Two arms hold a crossbar ahead of a mulching head to bend stems over before they are cut. Along an arm from its M12 pivot bolt, a brace is bolted on at 338 mm and a corner gusset, which is welded to the crossbar, at 402 and 466 mm, all M12 on the same line; the crossbar, a 40 mm square tube, passes through with its centre at 533 mm and 12 mm below that line, turned by 15 degrees. In the worst case a stem at the bar's end pushes back horizontally with 2,500 N on one arm, which then leans 51.5 degrees above level. Mud, bark and knocks are normal; 200 a year.

The arm is loaded mainly in its own plane, so a flat plate on edge suits it. The push has 1,960 N across the arm, 195 mm beyond the brace, and gives about 363 N m at the brace's hole. With 56 × 15 mm of S355 less a 13.5 mm hole, that is some 50 MPa. The reserve is for knocks.

The crossbar goes through a 42 mm square opening, with 1 mm to spare on each side. The push goes first through the gusset's weld and bolts; if these give by that 1 mm, the bar bears on plate edges, and so does not hang on a weld alone. The plate deepens there and keeps about 12 mm of metal outside the opening's nearest corner. Beyond the bar it ends in a rounded toe that reaches down some 120 mm below the arm's lower edge.

It is plasma-cut, which copes well with 15 mm plate, and the bolt holes are drilled afterwards for a clean fit. The blank is symmetrical through its thickness, so one part serves both sides.

The part in CadQuery (millimetres):

```python
"""Push arm."""

import math
import cadquery as cq

PUSH_T = 15
PUSH_W = 56
PUSH_HOLES = [338, 402, 466]
BAR_AT = (533, -12)
BAR_W = 40
BAR_TURN = 15
CLEAR = {3: 3.4, 4: 4.5, 5: 5.5, 6: 6.6, 8: 9, 10: 11, 12: 13.5, 14: 15.5, 16: 17, 20: 21}


def outline(points):
    """A closed outline through the points; the third number rounds that corner."""
    corners = []
    for k, (x, y, radius) in enumerate(points):
        here = cq.Vector(x, y)
        back, on = ((cq.Vector(*points[j][:2]) - here).normalized() for j in (k - 1, (k + 1) % len(points)))
        half = back.getAngle(on) / 2
        leg, bulge = radius / math.tan(half), radius / math.sin(half) - radius
        corners.append((here + back * leg, here + (back + on).normalized() * bulge, here + on * leg))
    start = corners[0][-1]
    wire = cq.Workplane("XY").moveTo(start.x, start.y)
    for first, middle, last in corners[1:] + corners[:1]:
        wire = wire.lineTo(first.x, first.y).threePointArc((middle.x, middle.y), (last.x, last.y))
    return wire.close()


def make_push_arm():
    half = PUSH_W / 2
    arm = (
        outline([(-half, half, 27), (575, half, 55), (612, -140, 30), (552, -153, 29), (526, -half, 80), (-half, -half, 27)])
        .extrude(PUSH_T)
        .faces(">Z")
        .workplane(origin=(0, 0, 0))
        .pushPoints([(s, 0) for s in [0] + PUSH_HOLES])
        .hole(CLEAR[12])
    )
    bar = (
        cq.Workplane("XY", origin=(*BAR_AT, 0))
        .transformed(rotate=(0, 0, BAR_TURN))
        .rect(BAR_W + 2, BAR_W + 2)
        .extrude(PUSH_T)
        .edges("|Z")
        .fillet(4)
    )
    return arm.cut(bar)


result = make_push_arm()
```
